A 60 mm planetary gearbox has to be held square and central on the end of a larger motor bracket in a rover's wheel drive, and the part between them carries up to 80 N m when the brake locks. Measured from the gearbox's front face, the gearbox offers a pilot 40 mm across and 3 high and four M5 threads, 8 deep, on a 52 mm circle at 45°, while the bracket offers a 108 mm face, a 70 mm bore and four M6 threads on a 96 mm circle at 0°, and a coupling's neck, 40 mm across, starts 10 mm out. The drive sits in a closed, dry hull, and 80 pieces are needed a year.

Two screw circles of different size and two centring diameters call for a stepped ring. It is turned from 6061 bar: a 108 mm flange 6 mm thick, a 69.96 mm spigot standing 3 mm above it, and a 40 mm bore right through.

Spigot, its face and the bore are cut in one chucking, because their common axis decides how well the gearbox lines up. The M5 heads sit on the spigot's end, between the coupling's neck and the bracket's bore. The M6 screws come from the gearbox's side, outside its 60 mm body.

At 80 N m each M5 carries 80 / (4 x 0.026) = 770 N across it, and each M6 about 420 N. The holes, 5.5 and 6.6 mm, are drilled in a jig.

The model, in CadQuery:

```python
"""Gearbox flange."""

import cadquery as cq

CLEAR = {3: 3.4, 4: 4.5, 5: 5.5, 6: 6.6, 8: 9}
PILOT = 70
PILOT_PLAY = 0.04
GEARBOX_PILOT = 40
GEARBOX_FACE_CIRCLE = 52
GEARBOX_FLANGE, GEARBOX_FLANGE_THICK, GEARBOX_CIRCLE, SPIGOT = 108, 6, 96, 3  # the ring between gearbox and bracket
EDGE = 0.5

flange = (
    cq.Workplane("XY")
    .circle(GEARBOX_FLANGE / 2)
    .extrude(GEARBOX_FLANGE_THICK)
    .edges("%CIRCLE")
    .chamfer(EDGE)
    .faces(">Z")
    .workplane()
    .circle((PILOT - PILOT_PLAY) / 2)
    .extrude(SPIGOT)
    .faces(">Z")
    .edges()
    .chamfer(EDGE)
)

flange = (
    flange.faces(">Z")
    .workplane()
    .hole(GEARBOX_PILOT)
    .faces("<Z or >Z")
    .edges(cq.selectors.RadiusNthSelector(0))
    .chamfer(EDGE)
)

flange = (
    flange.faces(">Z")
    .workplane()
    .polarArray(GEARBOX_FACE_CIRCLE / 2, 45, 360, 4)
    .hole(CLEAR[5])
    .faces(">Z")
    .workplane()
    .polarArray(GEARBOX_CIRCLE / 2, 0, 360, 4)
    .hole(CLEAR[6])
)

result = flange
```
